One pin joins arm and boom on a toy excavator, and we need it 20,000 times a year.

The boom ends in a fork with outer faces 38 mm apart and inner faces 28.4 apart. The arm's hub between them is 28 mm wide and bears over the outer 6 mm at each side. All bores are 4.2 mm, in ABS. The arm swings 58 degrees.

With the arm's cylinder at its 60 N limit and the bucket pushing back with 11 N, the pin sees about 71 N across it. It goes in from the left, which is the side people look at, and has to come out again for repairs. Sand and damp are normal.

I take a plain 4 mm steel pin with a head on the left and a groove for an E-clip on the right, so it can be pulled again. Half of 71 N passes from hub to fork at each side. The middles of their bearing lengths are 5.6 mm apart, so the pin bends with 35.5 x 5.6 = 199 N mm, or 32 MPa. Soft heading steel is strong enough.

The head is a dome, 10 mm across and 3.3 high, since it shows. Under it the grip is 38.4 mm, which leaves 0.4 mm of end float over the fork. The groove is 3.2 mm across and 0.65 wide. The pin ends 2 mm beyond the grip, with a 0.7 mm point that finds the four bores in turn.

Heading forms the pin from wire without chips, and the groove is rolled. Blackening suits the look and slows rust.

The part in OpenSCAD (millimetres):

```openscad
// Elbow pin.

$fn = 96;

PIN_D = 4;
PIN_FLOAT = 0.4;        // end float
PIN_END = 2;            // far end
PIN_POINT = 0.7;        // its point
GROOVE = [3.2, 0.65];   // its groove for a DIN 6799 clip
DOME_HEAD = [10, 3.3, 2.6];  // across, high, edge radius; the dome is as high as two blows upset
BOOM_HALF = 18;

d = DOME_HEAD[0];
h = DOME_HEAD[1];
edge = DOME_HEAD[2];
grip = 2 * (BOOM_HALF + 1) + PIN_FLOAT;
end = -grip - PIN_END;

// Half section of the pin: radius, z
module pin_profile() {
    polygon(concat(
        [
            [0, end],
            [PIN_D / 2 - PIN_POINT, end],
            [PIN_D / 2, end + PIN_POINT],
            [PIN_D / 2, 0],
            [d / 2, 0]
        ],
        [for (i = [0 : $fn / 4])
            let (a = i * 360 / $fn)
            [d / 2 - edge + edge * cos(a), h - edge + edge * sin(a)]],
        [[0, h]]
    ));
}

module groove_profile() {
    translate([GROOVE[0] / 2, -grip - GROOVE[1]])
        square([PIN_D - GROOVE[0] / 2, GROOVE[1]]);
}

rotate_extrude()
    difference() {
        pin_profile();
        groove_profile();
    }
```
